A prosthetic hand plugs into its socket by a round spigot, and this latch keeps it there. Distances run from the wrist face into the socket. The spigot is 31.94 mm in diameter, with a 2.2 mm chamfered nose and a groove 28 mm in diameter from 10.7 to 13.3 mm.

The latch slides sideways 2.2 mm in a round-ended recess between 11 and 13.2 mm. This is 38 mm wide and reaches 21.1 mm from the axis toward the wearer's finger, 19 mm away from it. The recess's front shoulder has a 32.4 mm bore and takes the load: 300 N pulling the hand out. The hand must turn freely while latched, click in by itself, and let go when a finger presses through the socket wall. The way out is a notch 13 mm wide, open from 6.2 mm inward, whose floor lies 17.8 mm from the axis. From 11 mm inward the notch widens to 13.8 mm. Recess and notch are cut in the lamination ring, the socket's end ring. Its body is 46 mm in diameter and slides into a 46.5 mm bore in the socket, which the button must pass when pressed home. The window in the socket wall is 13.6 mm wide and 7.4 mm high, with its middle 9.8 mm deep. From 24 mm off the axis its mouth flares outward, by 2 mm to each side over 3 mm, to let a fingertip in.

Two compression springs, 3.4 mm in diameter and 6 mm long when fitted, stand on that floor, 2.3 mm to each side and 9.2 mm deep. Sweat gets in. 400 a year.

A ring round the whole spigot holds at any angle of the hand, so I make latch and button one piece, milled from stainless 303. There is then no joint to loosen. Sweat can pit 303, so the ring is greased.

The ring is 2 mm thick in a 2.2 mm recess. Its 32.6 mm bore rests 2.2 mm off centre and so reaches 1.9 mm into the groove. Pressed home it is concentric and clears the spigot by 0.3 mm. The spigot's chamfer starts inside the ring's edge and cams it aside on the way in.

The overlap is a crescent of about 42 mm², without the bore's lead-in: 300 / 42 = 7 MPa on average. The ring's 37.8 mm outside leaves only 0.5 mm on the shoulder at the deepest point of the catch, but more to both sides.

The button is 12.6 mm wide and 6.4 mm high. Two blind seats of 3.6 mm hold the springs and leave at least 1 mm of steel under the fingertip.

The model, in build123d:

```python
"""Lock ring. Sprung off centre into the spigot's groove, it passes the hand's pull to the shoulder of the lamination ring, and bears no preload. The spigot's nose cams it aside.
The release button is part of it, holds both springs, and lies under the socket's skin. Greased.
Origin on the spigot's axis at the wrist face; z points toward the hand, so that depths into the socket are negative, and x toward the button."""

from build123d import *

CORNER_R, LEAD_IN = 1.6, 0.3  # left by a 3 mm cutter; chamfer at bores and shaft ends
RING_D = 50
RING_BODY_D = 46
RING_CUP_D = 38
RING_STEP = -11
RING_NOTCH = (17.8, 13, -6.2)
NOTCH_R = 2.1
LOCK_THICK, LOCK_BORE, LOCK_TRAVEL, LOCK_PLAY = 2, 32.6, 2.2, 0.2  # it catches 1.9 deep, and lets go with 0.3 to spare
RELEASE_SIZE = (12.6, 6.4)
RELEASE_SPRING, RELEASE_SPRING_AT = (3.4, 0.4, 6, 7.8), (2.3, -9.2)  # outside, wire, fitted and free length; to each side, and along the forearm
CUT, KEEP = Mode.SUBTRACT, Mode.INTERSECT


def turned(steps, at=(0, 0, 0), along=(0, 0, 1)):
    """A solid of revolution through (diameter, distance) pairs."""
    plane = Plane(at, z_dir=along)
    points = [(0, steps[0][1]), *steps, (0, steps[-1][1])]
    points = [p for p, before in zip(points, [None, *points]) if p != before]
    return Solid.revolve(Face(Wire.make_polygon([plane.from_local_coords((d / 2, 0, z)) for d, z in points])), 360, Axis(at, along))


def rod(d, start, end, at=(0, 0, 0), along=(0, 0, 1)):
    return turned([(d, start), (d, end)], at, along)


def facing(at, way):
    return Plane(at, z_dir=way).location


LOCK_BACK = RING_STEP - LOCK_THICK


def lock_plan(whole=True):
    """The lock ring with its button, or the button alone. Pressed home, the button lies within the lamination ring, and passes the socket's bore."""
    with BuildSketch() as plan:
        Circle(RING_BODY_D / 2)
        with Locations((0 if whole else RING_NOTCH[0], 0)):
            Rectangle(RING_D, RELEASE_SIZE[0], align=(Align.MIN, Align.CENTER), mode=KEEP)
        if whole:
            Circle((RING_CUP_D - LOCK_PLAY) / 2)
        inner, outer, *_ = plan.vertices().filter_by(lambda v: abs(v.Y) > 1).group_by(Axis.X)
        fillet(inner, CORNER_R if whole else NOTCH_R)
        fillet([v for v in plan.vertices() if abs(v.X - outer[0].X) < 1e-4], 0.5)
    return Pos(LOCK_TRAVEL, 0) * plan.sketch


def release_spring_places():
    return [facing((RING_NOTCH[0], s * RELEASE_SPRING_AT[0], RELEASE_SPRING_AT[1]), (1, 0, 0)) for s in (-1, 1)]


with BuildPart() as part:
    extrude(Pos(0, 0, LOCK_BACK) * lock_plan(), amount=LOCK_THICK)
    extrude(Pos(0, 0, LOCK_BACK) * lock_plan(False), amount=RELEASE_SIZE[1])
    add(turned([(LOCK_BORE + 2 * LEAD_IN, LOCK_BACK), (LOCK_BORE, LOCK_BACK + LEAD_IN), (LOCK_BORE, RING_STEP)], (LOCK_TRAVEL, 0, 0)), mode=CUT)
    add([place * rod(RELEASE_SPRING[0] + 0.2, 0, RELEASE_SPRING[2]) for place in release_spring_places()], mode=CUT)

result = part.part
```
